This part leads 100 A from a swinging knife blade to the upper end of a fuse, in a 400 V disconnector in an indoor cabinet. Sizes count from the middle of the top of the insulator it stands on.

- Insulator: a groove along the pole, 2 mm deep, 14.7 mm wide at the top and 10.7 mm at its floor; an M5 hole 6 mm up.
- Knife blade: 3 mm thick, 20 mm wide. It turns through 50° on an 8 mm sleeve, 13 mm up and 37 mm out. Disc springs press the joint from both sides with 330 N.
- Fuse blade: 6 mm thick, 15 mm deep, pushed in from the front. It lies 4.5 to 27 mm below the middle, its rear edge 27 mm out.
- A ring of 2.5 mm spring wire grips the fuse contact 37 mm out and crosses behind it, 14 mm out.
- At most 3.5 A/mm².
- If a switch contact welds, 250 N on the hand lever pulls the hinge 1000 N toward the fuse and 770 N outward.
- 12,000 a year.

One piece holds both the hinge and the fuse, so the current crosses no extra joint. It is 2 mm half-hard copper ETP, formed in a progressive die and tinned.

Between the two pairs of leaves the floor narrows to 18 mm: 100 A / (18 x 2) = 2.8 A/mm². That is inside the bend lines, 20 mm apart, so the walls fold freely.

The hinge leaves are straight, 3 mm apart and 20 mm wide, with 8.2 mm holes for the sleeve. The pull toward the fuse bends them edgewise: 1000 N x 37 mm / 267 mm³ = 139 MPa, and half-hard copper yields from about 180 MPa. How their bends take the outward pull is still to be tested.

The floor does not hold the tipping. About the M5 screw the two pulls make 1000 N x 37 mm + 770 N x 7 mm = 42,400 Nmm. The post then bears on the insulator's lower edge, 25 mm below the screw, with 1700 N, and the narrow part of the floor, 17 mm from that edge, sees 1700 N x 17 mm / 16 mm³ = 1800 MPa, rib included. If it gives way, the post tips on the lower edge of the hinge leaves, 3 mm below the screw, and pulls the screw with some 14,000 N, more than an M5 bears. So a steel bracket must carry the hinge screw, with a foot that the M5 screw clamps and that reaches to the insulator's lower edge. The M5 screw then holds 1700 + 770 = 2470 N, and a foot of S355 with a section modulus of 200 mm³ sees 42,400 / 200 = 212 MPa.

The fuse leaves are formed 5 mm apart for the 6 mm blade, and their tips flare by 25° to guide it in. Copper is a poor spring, so the wire ring does the pressing: it passes through 5 mm holes in the leaves' shoulders and seats in coined hollows 37 mm out. A tab lanced from each leaf stops the fuse blade at 27 mm.

An embossed rib under the floor keys the post in the groove.

CAD program (FreeCAD, mm):

```python
"""Hinge post. The origin is the middle of the insulator's top; y points up along the pole, z outward."""

import FreeCAD as App
import Part
from FreeCAD import Vector
from math import atan2, cos, degrees, radians, sin, tan

M5_HOLE = 5.5
MIDDLE_ROW, BOTTOM_ROW = 18, -99
STUD_Y = 6
KEY_W, KEY_H, KEY_CORNER = 10.5, 2, 1.5  # a rib under each contact keys it in the insulator's groove
COPPER_T, COPPER_BEND = 2, 2
CONTACT_W, CONTACT_H, WALL_H, SHOULDER_ANGLE = 28, 47, 9, 35
LEAF_W, LEAF_CORNER, LIP_H = 20, 4, 42
FLARE_L, FLARE_ANGLE = 6, 25  # a wider mouth, to catch a fuse blade that comes 1.5 aside
HINGE_Y = 13
FUSE_SPAN = 80  # between the clips, as on an NH1 base (IEC 60269-2), for a PPN-33 link: 125 long, blades 15 x 6
CLIP_GAP = 5  # as formed for 6 mm blades; the ring closes an empty clip to 4.2
STOP_H, STOP_W, STOP_L, STOP_Y = 27, 4, 5, 4.5  # tabs lanced from the leaves, on which the fuse's blade seats
CLIP_Y = BOTTOM_ROW + LEAF_W + FUSE_SPAN - MIDDLE_ROW
TAB_W = 20
WAIST_R = 8
WAIST_W = 18
POST_KEY = (-17, 17)
RING_HOLE, RING_HOLE_AT = 5, 7
RING_SEAT, RING_SEAT_HOLE = 4, 2  # coined seats for the ring's ends
BLADE_T = 3
BLADE_W = 20
HINGE_SLEEVE = 8
PRESS_H = CONTACT_H - BLADE_W / 2
PLAY = 0.2


def polar(radius, angle):
    return Vector(radius * cos(radians(angle)), 0, radius * sin(radians(angle)))


def heading(way):
    return degrees(atan2(way.z, way.x))


def turn_at(before, corner, after):
    return (heading(after - corner) - heading(corner - before) + 180) % 360 - 180


def rounded(corners, radii):
    """A closed wire around the corners, each rounded to its own radius."""
    bends = []
    for before, corner, after, radius in zip(corners[-1:] + corners[:-1], corners, corners[1:] + corners[:1], radii):
        back = (before - corner).normalize()
        ahead = (after - corner).normalize()
        half = back.getAngle(ahead) / 2
        reach = radius / tan(half)
        middle = corner + (back + ahead).normalize() * (radius / sin(half) - radius)
        bends.append((corner + back * reach, middle, corner + ahead * reach))
    edges = []
    for bend, following, radius in zip(bends, bends[1:] + bends[:1], radii):
        if radius:
            edges.append(Part.Arc(*bend).toShape())
        edges.append(Part.LineSegment(bend[2], following[0]).toShape())
    return Part.Wire(edges)


def folded(half, thickness, radius):
    """The section of a symmetric folded strip, from the corners of one half of its middle line."""
    line = [Vector(-p.x, 0, p.z) for p in reversed(half)] + half
    ways = [heading(b - a) for a, b in zip(line, line[1:])]
    turns = [0, *map(turn_at, line, line[1:], line[2:]), 0]
    mitres = [polar(thickness / 2 / cos(radians(turn / 2)), way + turn / 2 + 90) for way, turn in zip(ways[:1] + ways, turns)]
    left = [radius if turn > 0 else radius + thickness for turn in turns[1:-1]]
    right = [radius + thickness if turn > 0 else radius for turn in turns[1:-1]]
    corners = [p - m for p, m in zip(line, mitres)] + [p + m for p, m in zip(line, mitres)][::-1]
    return Part.Face(rounded(corners, [0, *right, 0, 0, *left[::-1], 0]))


def leaf_line(gap, flared):
    """Corners of a leaf's middle line: floor, wall, shoulder, tip."""
    wall, leaf = (CONTACT_W - COPPER_T) / 2, (gap + COPPER_T) / 2
    neck = WALL_H + (wall - leaf) / tan(radians(SHOULDER_ANGLE))
    lip = Vector(leaf, 0, LIP_H)
    tip = [lip, lip + polar(FLARE_L, 90 - FLARE_ANGLE)] if flared else [Vector(leaf, 0, CONTACT_H)]
    return [Vector(wall, 0, COPPER_T / 2), Vector(wall, 0, WALL_H), Vector(leaf, 0, neck), *tip]


def leaves(gap, flared=True, stops=False):
    """Two leaves on their floor: flared and pierced for a ring spring, or straight for the hinge sleeve."""
    line = leaf_line(gap, flared)
    section = folded(line, COPPER_T, COPPER_BEND).translated(Vector(0, -LEAF_W / 2, 0))
    pair = section.extrude(Vector(0, LEAF_W, 0))
    tips = [e for e in pair.Edges if abs(e.Length - COPPER_T) < 0.01 and e.CenterOfMass.z > LIP_H]
    pair = pair.makeFillet(LEAF_CORNER, tips)
    if flared:
        eye = line[1] + polar(RING_HOLE_AT, 90 + SHOULDER_ANGLE)
        across = polar(1, SHOULDER_ANGLE)
        for s in (-1, 1):
            axis = Vector(s * across.x, 0, across.z)
            hole = Part.makeCylinder(RING_HOLE / 2, 2 * COPPER_T, Vector(s * eye.x, 0, eye.z) - axis * COPPER_T, axis)
            seat_at, inward = Vector(s * (gap / 2 + COPPER_T), 0, PRESS_H), Vector(-s, 0, 0)
            seat = Part.makeCone(RING_SEAT / 2, RING_SEAT_HOLE / 2, (RING_SEAT - RING_SEAT_HOLE) / 2, seat_at, inward)
            seat_hole = Part.makeCylinder(RING_SEAT_HOLE / 2, COPPER_T, seat_at, inward)
            pair = pair.cut(hole).cut(seat).cut(seat_hole)
    else:
        pair = pair.cut(Part.makeCylinder((HINGE_SLEEVE + PLAY) / 2, CONTACT_W, Vector(-CONTACT_W / 2, 0, PRESS_H), Vector(1, 0, 0)))
    if stops:
        outside = gap / 2 + COPPER_T
        window = Part.makeBox(COPPER_T, STOP_W, STOP_L, Vector(gap / 2, STOP_Y - STOP_W / 2, STOP_H - COPPER_T / 2))
        tab_l = STOP_L + COPPER_T / 2
        tab = Part.makeBox(tab_l, STOP_W, COPPER_T, Vector(outside - tab_l, STOP_Y - STOP_W / 2, STOP_H - COPPER_T))
        for angle in (0, 180):
            pair = pair.cut(window.rotated(Vector(), Vector(0, 0, 1), angle))
            pair = pair.fuse(tab.rotated(Vector(), Vector(0, 0, 1), angle))
    return pair.removeSplitter()


def key_rib(low, high):
    def outline(grow, z):
        x = KEY_W / 2 + grow
        corners = [Vector(-x, low - grow, z), Vector(x, low - grow, z), Vector(x, high + grow, z), Vector(-x, high + grow, z)]
        return rounded(corners, [KEY_CORNER + grow] * 4)

    return Part.makeLoft([outline(KEY_H, 0), outline(0, -KEY_H)], True, True)


def contact(floor, key, *pairs):
    """A floor with its leaves, its embossed rib and the hole for the contact screw."""
    rib = key_rib(*key)
    body = floor.multiFuse([*pairs, rib]).removeSplitter()
    body = body.cut(rib.translated(Vector(0, 0, COPPER_T)))
    body = body.cut(Part.makeCylinder(M5_HOLE / 2, KEY_H + COPPER_T, Vector(0, STUD_Y, -KEY_H)))
    return body.removeSplitter()


floor = Part.makeBox(TAB_W, HINGE_Y - CLIP_Y, COPPER_T, Vector(-TAB_W / 2, CLIP_Y, 0))
for s in (-1, 1):
    floor = floor.cut(Part.makeCylinder(WAIST_R, COPPER_T, Vector(s * (WAIST_W / 2 + WAIST_R), (HINGE_Y + CLIP_Y) / 2, 0)))

hinge = leaves(BLADE_T, flared=False).translated(Vector(0, HINGE_Y, 0))
clip = leaves(CLIP_GAP, stops=True).translated(Vector(0, CLIP_Y, 0))
result = contact(floor, POST_KEY, hinge, clip)
Part.show(result)
```
